One finger opens the lid of a bench centrifuge by this piece, and pushing the lid shut must engage it again. Sizes in mm from its pivot pin, forward and up.

- Pin 2 in diameter, held in two cradles 8.9 apart.
- The lid's ledge is 10.6 wide; its top lies 16 up and its tip 2.1 forward. Below, the ledge slopes back at 29°.
- A coil spring, 6 outside, pushes down 12.5 behind the pin and level with it: 7.1 N at rest, 1.4 N/mm.
- The body's pocket is 14 wide, from 9 forward to 3.7 behind, with a doorway 8 wide in its back wall for whatever reaches the spring. The doorway ends 9.5 up, and the wall above it is the rest stop. The body's top in front of the pocket, 3.5 up, stops the pressed piece at about 8°.
- It closes a notch in the lid's front, 32 wide at 5 up and 19.4 wide at 20 up. The lid's face there lies 10.6 and 3 forward.
- Finger force at most 10 N, some 50 times a day. Pulling the lid must not release it.
- Wiped with soap and ethanol; 30,000 a year.

A rocking lever does both jobs: a lip in front takes the finger, a hook on top holds the lid, and a tail behind carries the spring on a short peg. It is moulded in ABS.

The finger presses about 15.5 mm in front of the pin, so it feels 7.1 x 12.5 / 15.5 = 5.7 N at first.

The hook's flat underside overlaps the ledge by 1.4 mm, and all of that overlap lies in front of the pin. A pull on the lid therefore turns the hook further in. At 8° of swing the hook moves 16.5 x sin 8° = 2.3 mm, which clears the ledge by 0.9 mm. Its upper side is a 29° ramp that runs unbroken to the tab's top, so the lid cannot come to rest half shut.

The pivot sleeve is 8.6 mm long, between cradles 8.9 mm apart. Its bore widens from 2.1 to 2.2 mm toward the ends, for the core pins. The lip is cored from behind, but the core ends 4.8 mm short of the front and leaves a lump about 4.5 mm thick there, twice the tab's wall, which is likely to show a sink mark. Before the mould is cut, the core must run on to 2 mm from the front, following the lip's curve and its sloping underside. The web that parts the core in the middle must run on as far, or the gap ahead of its end would be an undercut.

The part in CadQuery (millimetres):

```python
"""Latch. The front faces -x and z is up; the pivot pin lies along y at x = -70.5, z = 26.5."""

import math
import cadquery as cq

WALL = 2
DRAFT = 1
RIB_DRAFT = 0.6
EDGE_R = 0.8
DECK_Z = 47.5
PIN_PLAY = 0.2
LATCH_X = -70.5
LATCH_Z = 26.5
TAB_AXIS_X = -38  # the tab is curved about this upright line, like the lid's front
TAB_FOOT = 31.6
TAB_TOP = 46.6
TAB_FOOT_HALF = 15.5
TAB_TOP_HALF = 9.3
TAB_PROFILE = [(-79.3, TAB_FOOT), (-83, TAB_FOOT + 0.1), (-87.5, 34), (-87.5, 37.1), (-79.1, 37.3), (-73.7, TAB_TOP + 1), (-71.5, TAB_TOP + 1)]
LIP_R = 34
HOOK_X = -71.2
HOOK_Z = 43
HOOK_W = 10
HOOK_RAMP = 29
POCKET_BACK = -66.8
POCKET_SILL = 36
WEB_T = 3.4
PIVOT_R = 2.6
PIVOT_HALF = 4.3
LATCH_PIN = (2, 18)
TAIL_X, TAIL_Z = -58, 26.5  # the spring's lower seat
LATCH_SPRING = dict(wire=0.7, outer=6, active_coils=10, free_length=24, fitted_length=DECK_Z - WALL - TAIL_Z)


def slope(height, angle=DRAFT):
    return height * math.tan(math.radians(angle))


def tab_outline(gap):
    """The tab seen from the front, as a drafted bar along x; with a gap it is the lid's notch."""
    flare = (TAB_FOOT_HALF - TAB_TOP_HALF) / (TAB_TOP - TAB_FOOT)
    low, top = TAB_FOOT_HALF + 5 * flare + gap, TAB_TOP_HALF + gap
    front = (
        cq.Sketch()
        .polygon([(-low, TAB_FOOT - 5), (low, TAB_FOOT - 5), (top, TAB_TOP + gap), (-top, TAB_TOP + gap), (-low, TAB_FOOT - 5)])
        .vertices(">Y")
        .fillet(3 + gap)
    )
    plane = cq.Plane(origin=(POCKET_BACK, 0, 0), xDir=(0, -1, 0), normal=(-1, 0, 0))
    return cq.Workplane(plane).placeSketch(front).extrude(45, taper=DRAFT)


def lip_hollow():
    # the lip is cored out from behind
    plane = cq.Plane(origin=(HOOK_X, 0, TAB_FOOT + 2.9), xDir=(0, -1, 0), normal=(-1, 0, 0))
    return cq.Workplane(plane).rect(22, 2.2).extrude(11, taper=DRAFT)


def hook_ramp():
    """What lies over the hook's ramp, which runs unbroken to the tab's top, so that the lid finds no rest short of the hook"""
    return (
        cq.Workplane("XZ", origin=(HOOK_X, 0, HOOK_Z))
        .polyline([(0, 0), (2, 0), (2, 4), (-slope(4, HOOK_RAMP), 4)])
        .close()
        .extrude(HOOK_W / 2 + 0.8, both=True)
    )


def barrel(middle_r, end_r):
    """A round bar along the pivot's axis, drafted both ways from the middle."""
    return (
        cq.Workplane("XY", origin=(LATCH_X, 0, LATCH_Z))
        .polyline([(0, -PIVOT_HALF), (end_r, -PIVOT_HALF), (middle_r, 0), (end_r, PIVOT_HALF), (0, PIVOT_HALF)])
        .close()
        .revolve(360, (0, 0), (0, 1))
    )


def on_lip_rim(edge):
    """Whether an edge runs along the top of the lip's front, with both ends at that height."""
    return all(abs(p.z - TAB_PROFILE[3][1]) < 0.08 for p in (edge.startPoint(), edge.endPoint()))


def make_latch():
    section = (
        cq.Sketch()
        .polygon(TAB_PROFILE + TAB_PROFILE[:1])
        .vertices(cq.selectors.NearestToPointSelector((TAB_PROFILE[4][0], TAB_PROFILE[4][1], 0)))
        .fillet(3)
    )
    # the lip's front edge
    lip_front = cq.Solid.makeCone(LIP_R + 0.6, LIP_R - 0.4, 60, cq.Vector(TAB_PROFILE[2][0] + 0.5 + LIP_R, 0, 0))
    latch = (
        cq.Workplane("XZ")
        .placeSketch(section)
        .revolve(360, (TAB_AXIS_X, 0), (TAB_AXIS_X, 1))
        .intersect(cq.Workplane(obj=lip_front))
        .intersect(tab_outline(0))
    )
    latch = latch.edges().filter(on_lip_rim).fillet(EDGE_R).cut(lip_hollow())

    hook = (
        cq.Workplane("XZ")
        .polyline([(-74.6, HOOK_Z), (HOOK_X, HOOK_Z), (HOOK_X, HOOK_Z + 3), (-73.4, HOOK_Z + 3)])
        .close()
        .extrude(HOOK_W / 2, both=True)
    )
    latch = latch.union(hook).cut(hook_ramp())

    # web: a nose for the rest stop, a tail for the spring
    web = (
        cq.Workplane("XZ")
        .polyline([
            (-80, 32.4), (LATCH_X - 2.2, LATCH_Z - 2.5), (TAIL_X, TAIL_Z - 2.3), (TAIL_X, TAIL_Z - 0.2), (TAIL_X - 4, TAIL_Z - 0.2),
            (LATCH_X + 3, LATCH_Z + 2), (POCKET_BACK, POCKET_SILL - 1), (POCKET_BACK, POCKET_SILL + 1.5), (-77, POCKET_SILL + 2),
            (-83, POCKET_SILL), (-83, 33),
        ])
        .close()
        .extrude(WEB_T, both=True)
        .intersect(cq.Workplane("YZ", origin=(-84, 0, 0)).rect(WEB_T, 90).extrude(28, taper=RIB_DRAFT))
    )
    latch = latch.union(web)

    # the tail is as wide as its spring
    tail = cq.Workplane("XY", origin=(LATCH_X, 0, TAIL_Z - 2.5)).box(
        TAIL_X - LATCH_X, LATCH_SPRING["outer"], 2.5, centered=(False, True, False)
    )
    seat = cq.Workplane("XY", origin=(TAIL_X, 0, TAIL_Z - 2.5)).circle(LATCH_SPRING["outer"] / 2).extrude(2.5)
    stud = cq.Workplane(obj=cq.Solid.makeCone(2.2, 1.6, 1.5, cq.Vector(TAIL_X, 0, TAIL_Z)))
    latch = latch.union(tail).union(seat).union(stud)

    return (
        latch.union(barrel(PIVOT_R + 0.1, PIVOT_R))
        .cut(barrel(LATCH_PIN[0] / 2 + 0.05, (LATCH_PIN[0] + PIN_PLAY) / 2))
    )


result = make_latch()
```
